Cold air enters a freezer room through a duct mouth in the ceiling, close to the back wall. This part leads it down behind the shelves of the right-hand bay.

Positions are from the back wall, the ceiling and the bay's centre line, seen from the front.

- Duct mouth: 136 mm wide, centred 187 mm left of the centre line, from 12 to 64 mm off the back wall.
- Air must come out both above and below the top shelf, which hangs 320 mm under the ceiling; the next is 644 mm under it.
- Fixing points: M4 threads in the ceiling, 85 mm off the back wall, at the centre line and 200 mm either side. Their heads stand 1 mm proud.
- Room: shelf stops reach to 26.5 mm from the back wall. The bay is 554 mm wide.
- Load: moving air and a wiping hand.
- -30 °C, detergent, 70% ethanol.
- 1,500 a year, without press tools.

The part must catch air at the ceiling and split it round the top shelf, in a space only 26.5 mm deep. It carries almost nothing, so 0.6 mm sheet is enough. 304 stainless takes the cleaning, and laser cutting with bending needs no press tools.

- **Top:** a flange with three 4.5 mm holes screws to the ceiling. From it the sheet slopes back, starting 70 mm off the wall, 6 mm ahead of the duct mouth, so the stream lands behind it.
- **Front:** the main face stands 25.6 mm off the wall, 0.9 mm behind the shelf stops. Below the slope, side flanges reach back to the wall and keep the air from escaping sideways on its way down.
- **Outlets:** 24 slots of 50 x 10 mm just under the slope feed the space over the top shelf, and so do the slope's two open ends, about 19 cm² each. The rest leaves at the lower edge, 518 mm under the ceiling and so below that shelf, through a gap 19 mm deep.
- **Lower edge:** a 6 mm lip turned to the rear stiffens it and hides the cut edge from a wiping hand. The slots and the edges of slope and flange stay within reach, so all laser-cut edges are broken by 0.2 mm on both faces while the sheet is still flat, which leaves 0.2 mm of its thickness between. The program draws them square and notes the break.

CAD program (CadQuery, mm):

```python
"""Right baffle, where it hangs in the freezer: x from the bay's centre line, y rearward from the doors' face, z up from the floor.

The back wall is at y = BACK and the ceiling at z = CEILING.
All laser-cut edges are broken by 0.2 mm on both faces before bending; they are drawn square.
"""

import cadquery as cq

LINER = 0.6
BACK = 790
CEILING = 1780
CLEAR = 4.5
NUT_HEAD = 1
SOFFIT = CEILING - NUT_HEAD
BAFFLE_W, BAFFLE_Y, BAFFLE_LOW, BAFFLE_KNEE, BAFFLE_SCREWS = 520, 765, 1262, 1741, [(x, 705) for x in (-200, 0, 200)]


def about(middle, size):
    return middle - size / 2, middle + size / 2


def fold(plane, points, t, span):
    """Sheet t thick, to the left of the points, bent at each of them to the inside radius t."""
    start, end = span
    face = [cq.Vector(*p) for p in points]
    left = [cq.Vector(a.y - b.y, b.x - a.x).normalized() for a, b in zip(face, face[1:])]
    back = [p + (m + n) * (t / (1 + m.dot(n))) for p, m, n in zip(face, left[:1] + left, left + left[-1:])]
    base = cq.Workplane(plane).workplane(offset=start)
    sheet = base.polyline([(p.x, p.y) for p in face + back[::-1]]).close().extrude(end - start)
    for p, q, m, n in zip(face[1:], back[1:], left, left[1:]):
        outer, inner = (p, q) if m.cross(n).z > 0 else (q, p)
        for corner, radius in ((outer, 2 * t), (inner, t)):
            middle = base.plane.toWorldCoords((corner.x, corner.y, (end - start) / 2))
            sheet = sheet.edges(cq.selectors.NearestToPointSelector(middle.toTuple())).fillet(radius)
    return sheet


x, y = BAFFLE_W / 2, BAFFLE_Y - LINER
channel = fold("XY", [(-x, BACK), (-x, y), (x, y), (x, BACK)], LINER, (BAFFLE_LOW + 2, BAFFLE_KNEE - 2))
panel = fold(
    "YZ",
    [
        (BAFFLE_Y + 6, BAFFLE_LOW),
        (BAFFLE_Y, BAFFLE_LOW),
        (BAFFLE_Y, BAFFLE_KNEE),
        (BAFFLE_Y - 45, SOFFIT),
        (BAFFLE_Y - 72, SOFFIT),
    ],
    LINER,
    about(0, BAFFLE_W - 4 * LINER),
)
screws = (
    cq.Workplane("XY", origin=(0, 0, CEILING))
    .pushPoints(BAFFLE_SCREWS)
    .circle(CLEAR / 2)
    .extrude(10, both=True)
)
vents = (
    cq.Workplane("XZ", origin=(0, BAFFLE_Y, BAFFLE_KNEE - 35))
    .rarray(61, 17, 8, 3)
    .rect(50, 10)
    .extrude(LINER)
)

result = channel.union(panel).cut(screws).cut(vents)
```
